Each lower link of a model tractor's rear lift hangs on a lift rod, and this part is the rod's lower end. The link is 3 mm thick and 6.8 mm deep, and turns on a sleeve 5.2 mm long and 3.14 mm thick with a 2.1 mm bore. It is splayed 9.5° sideways to the rod and crosses it at 40° when lowered and at 90° when raised. On the sleeve, the link's middle stands 0.45 mm off the rod's axis, away from the side to which its root leans. An M3 eye bolt comes from above; its eye's centre is 30 mm from the link's pivot, and its stud reaches 13.5 mm toward it. The rod must be adjustable there. If one link carries the whole 1 kg implement, the pull is about 22 N. The need is 80 a year, and the part is in sight.

The link needs a fork and the eye bolt a thread in line with it, so the clevis is milled in one piece from brass flat: a fork 8.4 × 6 mm with a round 5.5 mm shank.

The slot is 5.2 mm wide, the sleeve's length, which gives the 3 mm link room to stand askew. Its depth comes from the lowered position. There the link's edge reaches (3.4 + 3 × cos 40°) / sin 40° = 8.9 mm up between the ears, and the slot goes to 10.3 mm.

The ears are 1.6 mm thick and tapped M2 right through, so the screw that carries the sleeve needs no nut. At 22 N they see about 2 MPa.

The shank ends 23 mm from the pivot. The stud so enters its thread by 6.5 mm of 8 mm, which leaves 1.5 mm to shorten the rod and several to lengthen it.

The part in build123d (millimetres):

```python
"""Clevis. The origin is the link's pivot, x runs along its screw, and -y points up the rod to the eye bolt."""

from build123d import *

CLEVIS_L, CLEVIS_FORK, CLEVIS_W, CLEVIS_SLOT, CLEVIS_GAP = 23, 12.5, 8.4, 10.3, 5.2
PITCH = {2: 0.4, 2.5: 0.45, 3: 0.5}
XP, YP, ZP = Vector(1, 0, 0), Vector(0, 1, 0), Vector(0, 0, 1)
CUT = Mode.SUBTRACT
UPRIGHT = (Align.CENTER, Align.CENTER, Align.MIN)


def both(half):
    return -half, half


def outline(*corners):
    """A polygon of (u, v) corners; a third number rounds that corner."""
    with BuildSketch() as sketch:
        Polygon(*[c[:2] for c in corners], align=None)
        for u, v, radius in (c for c in corners if len(c) > 2):
            fillet(sketch.vertices().sort_by_distance((u, v, 0))[0], radius)
    return sketch.sketch


def prism(sketch, axis, span, mode=Mode.ADD):
    """Extrudes a (y, z) sketch along x, an (x, z) sketch along y or an (x, y) sketch along z."""
    plane, way = {"x": (Plane.YZ, XP), "y": (Plane.XZ, YP), "z": (Plane.XY, ZP)}[axis]
    extrude(sketch.moved(Location(way * min(span)) * plane.location), max(span) - min(span), dir=way, mode=mode)


def slab(x, y, z, mode=Mode.ADD):
    with Locations((sum(x) / 2, sum(y) / 2, sum(z) / 2)):
        Box(*(abs(b - a) for a, b in (x, y, z)), mode=mode)


def post(at, way, d, length, mode=Mode.ADD):
    with Locations(Plane(at, z_dir=way)):
        Cylinder(d / 2, length, align=UPRIGHT, mode=mode)


def hole(at, way, d, depth, lead=0):
    post(at, way, d, depth, CUT)
    if lead:
        with Locations(Plane(at, z_dir=way)):
            Cone(d / 2 + lead, d / 2, lead, align=UPRIGHT, mode=CUT)


def tapped(at, way, m, depth, blind=True):
    hole(at, way, m, depth)
    if blind:
        hole(at, way, m - PITCH[m], depth + 2 * PITCH[m])


half, high = CLEVIS_W / 2, 3
with BuildPart() as part:
    prism(outline((-CLEVIS_FORK, -high), (high, -high, high - 0.1), (high, high, high - 0.1), (-CLEVIS_FORK, high)), "x", both(half))
    post((0, -CLEVIS_FORK, 0), -YP, 5.5, CLEVIS_L - CLEVIS_FORK)
    slab(both(CLEVIS_GAP / 2), (-CLEVIS_SLOT, high), both(high), CUT)
    tapped((half, 0, 0), -XP, 2, CLEVIS_W, blind=False)
    tapped((0, -CLEVIS_L, 0), YP, 3, 8)

result = part.part
```
